- Main upright of an airboat's propeller frame. It carries motor and steering servo, and hides the aerial lead. Ten a year.
- Datum: the centre of the post's lower end; x runs aft, z up. It fits 512 mm between two flanges.
- At each end a 5 mm thick upright web enters it fore and aft, 18.5 mm deep, with M3 bolts at x = ±9, 10 mm from the end.
- Motor mount: its cheeks fit over a width of 30 mm; M3 bolts at x = -9, z = 238.5 and 270.5. Thrust is 22 N forward at z = 254.5.
- Servo shelf on the starboard side: M3 bolts at x = ±9, z = 215.5. The steering twists the post with about 2 N m.
- A 3 mm aerial lead enters at the top and leaves to port at z = 54.5.
- Spray and vibration.

Twist decides the section. A closed 30 x 30 x 1.2 mm tube sees 2,000 / (2 x 28.8² x 1.2) = 1 MPa. An open channel of the same size and wall has less than a five-hundredth of its twisting stiffness, and the rudders would wander. Thrust adds 22 x 492 / 4 = 2.7 N m of bending, about 2 MPa. The tube also gives the aerial lead its duct.

Front and rear walls are slotted at both ends, 5.2 mm wide and 22 mm deep, so the post slides over the webs. The slots have round ends, as the cutter leaves them.

All bolts cross from side to side through 3.4 mm holes. Walls this thin would cave in under them, so the inside stays clear for fillers. An 8 mm hole in the port wall takes a grommet for the lead.

The tube is sawn, slotted on the router, drilled in a jig and anodised.

CAD program (FreeCAD, mm):

```python
"""Motor post. The origin is the middle of its length, 256 mm above the brief's datum; x runs aft, z up."""

import FreeCAD as App
import Part
from FreeCAD import Vector

M3_HOLE = 3.4
FRAME_LOW, FRAME_HIGH, AXIS_Z = 104, 619, 360
FRAME_H, FRAME_MID = FRAME_HIGH - FRAME_LOW, (FRAME_HIGH + FRAME_LOW) / 2
ANGLE_T = 1.5
FLAT_T = 2
WEB_HOLE_Z = 11.5
MOTOR_POST_X = -157
MOTOR_POST = 30
MOTOR_POST_WALL = 1.2
POST_BOLT_PITCH = 18
WEBS = FLAT_T + 2 * ANGLE_T
MOTOR_POST_H = FRAME_H - 2 * ANGLE_T
SLOT_W = WEBS + 0.2
SLOT_L = 22
POST_BOLTS_X = (MOTOR_POST_X - POST_BOLT_PITCH / 2, MOTOR_POST_X + POST_BOLT_PITCH / 2)
GROMMET_Z = 160
GROMMET_HOLE = 8
MOUNT_BOLT_PITCH = 32
SHELF_Z = 334
SHELF_BOLT_DROP = 13


def post_bolt_rows():
    """(x, z) of the bolts across the motor post: at its ends, of the motor mount, and of the servo's shelf. In the boat's coordinates, where the brief's datum lies at (-157, 105.5)."""
    ends = [(x, z) for z in (FRAME_LOW + WEB_HOLE_Z, FRAME_HIGH - WEB_HOLE_Z) for x in POST_BOLTS_X]
    return ends, [(POST_BOLTS_X[0], AXIS_Z + s * MOUNT_BOLT_PITCH / 2) for s in (-1, 1)], [(x, SHELF_Z - SHELF_BOLT_DROP) for x in POST_BOLTS_X]


def square_bar(side):
    """A square bar as long as the post, centred on the origin."""
    return Part.makeBox(side, side, MOTOR_POST_H, Vector(-side / 2, -side / 2, -MOTOR_POST_H / 2))


def end_slot(s):
    """The round-bottomed slot along x in the post's top (s = 1) or bottom (s = -1) end."""
    x, y = -MOTOR_POST, SLOT_W / 2
    tip = s * (MOTOR_POST_H / 2 - SLOT_L)
    shoulder = tip + s * y
    outside = s * (MOTOR_POST_H / 2 + SLOT_L)
    sides = Part.makePolygon([Vector(x, -y, shoulder), Vector(x, -y, outside), Vector(x, y, outside), Vector(x, y, shoulder)])
    bottom = Part.Arc(Vector(x, y, shoulder), Vector(x, 0, tip), Vector(x, -y, shoulder)).toShape()
    return Part.Face(Part.Wire(sides.Edges + [bottom])).extrude(Vector(2 * MOTOR_POST, 0, 0))


post = square_bar(MOTOR_POST).cut(square_bar(MOTOR_POST - 2 * MOTOR_POST_WALL))
for s in (-1, 1):
    post = post.cut(end_slot(s))
for row in post_bolt_rows():
    for x, z in row:
        post = post.cut(Part.makeCylinder(M3_HOLE / 2, 2 * MOTOR_POST, Vector(x - MOTOR_POST_X, -MOTOR_POST, z - FRAME_MID), Vector(0, 1, 0)))
post = post.cut(Part.makeCylinder(GROMMET_HOLE / 2, MOTOR_POST, Vector(0, 0, GROMMET_Z - FRAME_MID), Vector(0, -1, 0)))

result = post
Part.show(result)
```
